For the left foot of a toy robot, split lengthwise, we need the outer half, 100,000 a year. Measured in mm from the sole under the ankle axis, back and up, the inner half's seam outline runs from -4.4 to 34.6 and from 0 to 20; a 2 mm screw comes through it at (11.5, 6.5), reaching 4.4 past the seam, and a 1.8 pin, 2 long, at (27, 6.5). The ankle turns 90 degrees on a 2.0 steel pin, 17 long with a knurl under its 3.0 head, which goes in from the outer side at height 17.4 and must be fixed in this half. On it sits a knuckle 8.4 wide with 4.0 stubs out to 6.0 from the seam, and behind that a link 10.4 wide lies in the foot's top as far as 26.6 back, its underside 13.2 up.

The pin must not turn in the foot, or the ankle's friction would be lost. I thicken the wall round it to 3.0. A counterbore 0.4 deep sinks the head flush, and the 2 mm knurl bites in the 2.6 that remains. The thickened wall's inner face, 6.2 from the seam, also keeps the knuckle's stubs central with 0.2 of play.

The top is cut away for knuckle and link with 0.2 at their sides, and a shelf 13.2 up closes the foot under the link. That leaves a hollow shell with 1.2 walls, which keeps the foot light.

ABS and injection moulding suit it; the mould opens sideways, away from the seam, so the cut-outs and the pin's hole need no side cores. One does form the toe, a block 3.4 wide that stands 3.2 out at the front. A cored boss takes the screw, and a seat with a 2.0 hole takes the locating pin.

The model, in build123d:

```python
"""Foot outer left."""

import math
from build123d import *

LEFT, RIGHT = -1, 1
WALL = 1.2
DRAFT, FINE_DRAFT = 1, 0.6
PLAY = 0.2  # running fits
SCREW_L = 6
PILOT_D = 1.6
BOSS_D = 4.3
DOWEL_D = 1.8
DOWEL_SEAT_D = 4
PIN_D = 2
PIN_HEAD_D = 3
PIN_HEAD_T = 0.4
FOOT_PIN_L = 17
ANKLE_Z = 17.4
FOOT_W, FOOT_H, FOOT_FRONT, FOOT_RADII = 18.4, 20, -4.4, (1.2, 1.2, 1.2, 2)
FOOT_BACK = 34.6  # with the arms down, the heel keeps it standing on a slope of 10 degrees
KNUCKLE_W, KNUCKLE_R, KNUCKLE_BACK, KNUCKLE_SLOT_Z, ANKLE_SEAT_X, ANKLE_NOTCH_W = 8.4, 4.2, 6.7, 14.2, 6.2, 4.4
ANKLE_LINK_W = 10.4
ANKLE_LINK_BACK = 26.6
TOE_X, TOE_W, TOE_L, TOE_BOTTOM, TOE_TOP = 6.3, 3.4, 3.2, 1.6, 12
FOOT_SCREW, FOOT_DOWEL, JACK_SOCKET_Z = (11.5, 6.5), (27, 6.5), 9.6
STOWED_AT, STOWED_W, STOWED_T, STOWED_L, STOWED_NOTCH_Z, NAIL_GAP = (-1.2, 3.4), 8.4, 4, 7.7, 4, 2.5
STOWED_BOSS_R = 2.5
JACK_TIP_D = 3.2
PLANES = {"X": (Plane.YZ, 1), "Y": (Plane.XZ, -1), "Z": (Plane.XY, 1)}


def disc(d, *centres):
    with BuildSketch() as sketch:
        with Locations(*(centres or [(0, 0)])):
            Circle(d / 2)
    return sketch.sketch


def outline(*corners):
    """A polygon through corners (u, v) or (u, v, radius)."""
    with BuildSketch() as sketch:
        Polygon(*[corner[:2] for corner in corners], align=None)
        for u, v, *radius in corners:
            if radius and radius[0]:
                fillet(sketch.vertices().sort_by_distance((u, v, 0))[0], radius[0])
    return sketch.sketch


def rect(u0, u1, v0, v1, r=0):
    """A rectangle with one corner radius, or four from the lower left anticlockwise."""
    (u0, u1), (v0, v1) = sorted((u0, u1)), sorted((v0, v1))
    radii = r if isinstance(r, tuple) else (r,) * 4
    return outline(*[(*corner, radius) for corner, radius in zip([(u0, v0), (u1, v0), (u1, v1), (u0, v1)], radii)])


def prism(axis, sketch, start, end, taper=0, edge=0):
    """A sketch extruded from start to end; its sides are drafted by taper, and its far edge is rounded."""
    plane, sign = PLANES[axis]
    solids = []
    for face in sketch.faces():
        with BuildPart() as feature:
            extrude(face, amount=abs(end - start), dir=(0, 0, 1))
            if taper:
                draft(feature.faces().group_by(Axis.Z)[1], Plane.XY, taper)
            if edge:
                fillet(feature.faces().sort_by(Axis.Z)[-1].edges(), edge)
        solid = feature.solid() if (end - start) * sign > 0 else feature.solid().mirror(Plane.XY)
        solids.append(plane.offset(start * sign) * solid)
    return Part(solids)


def pad(*feature, **options):
    add(prism(*feature, **options))


def pocket(*feature, **options):
    add(prism(*feature, **options), mode=Mode.SUBTRACT)


def turned(axis, corners, at=(0, 0)):
    """A solid of revolution; corners are (place along the axis, radius) or (place, radius, fillet)."""
    plane, sign = PLANES[axis]
    profile = outline(*[(r, sign * h, *rest) for h, r, *rest in corners])
    with BuildPart() as feature:
        revolve(Plane.XZ * profile, Axis.Z)
    return plane * Pos(*at) * Rot(0, 0, 45) * feature.part


def tray(axis, plan, depth, edge, taper=DRAFT):
    """A half shell that stands on the seam; plan is (u0, u1, v0, v1, corner radii)."""
    u0, u1, v0, v1, r = plan
    inner = tuple(max(radius - WALL, 0.8) for radius in (r if isinstance(r, tuple) else (r,) * 4))
    pad(axis, rect(*plan), 0, depth, taper, edge)
    pocket(axis, rect(u0 + WALL, u1 - WALL, v0 + WALL, v1 - WALL, inner), 0, depth - math.copysign(WALL, depth), taper, 0.4)


def screw_bosses(axis, centres, floor, length=SCREW_L):
    """Cored bosses from the inside of the floor to the seam."""
    way = math.copysign(1, floor)
    pad(axis, disc(BOSS_D, *centres), floor + way * 0.2, 0, FINE_DRAFT)
    pocket(axis, disc(PILOT_D, *centres), 0, way * min(abs(floor) + 0.3, length), FINE_DRAFT)


def dowel_seats(axis, centres, floor):
    way = math.copysign(1, floor)
    pad(axis, disc(DOWEL_SEAT_D, *centres), floor + way * 0.2, 0, FINE_DRAFT)
    pocket(axis, disc(DOWEL_D + PLAY, *centres), 0, floor - way * 0.2, FINE_DRAFT)


def pin_seat(axis, at, face, end, sunk=PIN_HEAD_T):
    """The hole that fixes a hinge pin, from the counterbore that stops its head, through a lead-in, to end."""
    way, r, head = math.copysign(1, end - face), PIN_D / 2, (PIN_HEAD_D + PLAY) / 2
    seat = face + way * sunk
    return turned(axis, [(face, 0), (face, head), (seat, head), (seat, r + 0.2), (seat + way * 0.2, r), (end, r), (end, 0)], at)


def handed(part, side):
    """Pieces are drawn for the right side; the left one is their mirror image."""
    return part if side == RIGHT else mirror(part, about=Plane.YZ)


FOOT_PLAN = (FOOT_FRONT, FOOT_BACK, 0, FOOT_H, FOOT_RADII)


def foot_pin_hole(way, at):
    """A pin goes in through the outer half, which fixes it, and ends blind in the inner one."""
    if way == RIGHT:
        add(pin_seat("X", at, FOOT_W / 2, 0), mode=Mode.SUBTRACT)
    else:
        pocket("X", disc(PIN_D, at), 0, FOOT_W / 2 - PIN_HEAD_T - FOOT_PIN_L - 0.1)


def foot_shell(way, side):
    """Half a foot on the +X or -X side of its seam, with the slot and seat of the ankle."""
    floor, shelf = way * (FOOT_W / 2 - WALL), ANKLE_Z - KNUCKLE_R
    tray("X", FOOT_PLAN, way * FOOT_W / 2, 0.9, FINE_DRAFT)
    pad("X", rect(KNUCKLE_BACK + 1.3, FOOT_BACK - 0.8, shelf - WALL, shelf), floor + way * 0.2, 0, FINE_DRAFT)
    pad("X", rect(FOOT_FRONT + 0.8, 2.5, ANKLE_Z - 2.6, FOOT_H - 0.7, 1), floor + way * 0.2, way * ANKLE_SEAT_X)
    foot_pin_hole(way, (0, ANKLE_Z))
    above, under = FOOT_H + 1, FOOT_H - 2 * WALL
    pocket("X", rect(FOOT_FRONT - 1, KNUCKLE_BACK, KNUCKLE_SLOT_Z, above), 0, way * (KNUCKLE_W / 2 + PLAY), FINE_DRAFT)
    pocket("X", rect(KNUCKLE_BACK - 0.7, ANKLE_LINK_BACK + 0.8, under, above), 0, way * (ANKLE_LINK_W / 2 + PLAY), FINE_DRAFT)
    pocket("X", rect(-ANKLE_NOTCH_W / 2, ANKLE_NOTCH_W / 2, under, above), 0, way * ANKLE_SEAT_X)
    if side == RIGHT:
        # The hatch and pivot of the stowed head
        hatch = STOWED_W / 2 + PLAY
        pocket("X", rect(FOOT_FRONT - 1, STOWED_AT[0] + STOWED_L + NAIL_GAP, -1, STOWED_NOTCH_Z), 0, way * hatch, FINE_DRAFT)
        # The pivot's boss fills the corner between toe and sole
        boss = rect(FOOT_FRONT + 0.8, STOWED_AT[0] + STOWED_BOSS_R, 0.8, STOWED_AT[1] + STOWED_BOSS_R, (0, 0, STOWED_BOSS_R, 0))
        pad("X", boss, floor + way * 0.2, way * hatch, FINE_DRAFT)
        foot_pin_hole(way, STOWED_AT)
        # The headphones' jack plugs into the heel
        pocket("Y", disc(JACK_TIP_D - PLAY, (0, JACK_SOCKET_Z)), FOOT_BACK, FOOT_BACK - WALL - 0.5)
    return floor


side = LEFT

with BuildPart() as half:
    floor = foot_shell(RIGHT, side)
    pad("Y", rect(TOE_X - TOE_W / 2, TOE_X + TOE_W / 2, TOE_BOTTOM, TOE_TOP, 1.4), FOOT_FRONT + 0.4, FOOT_FRONT - TOE_L, 2, 1)
    screw_bosses("X", [FOOT_SCREW], floor)
    dowel_seats("X", [FOOT_DOWEL], floor)
    if side == RIGHT:
        y, z = STOWED_AT[0] + STOWED_L, STOWED_AT[1] + STOWED_T / 2
        pad("X", rect(y - 3, y - 0.5, z, z + WALL), floor + 0.2, 0, FINE_DRAFT)  # the stowed head's stop

result = handed(half.part, side)
```
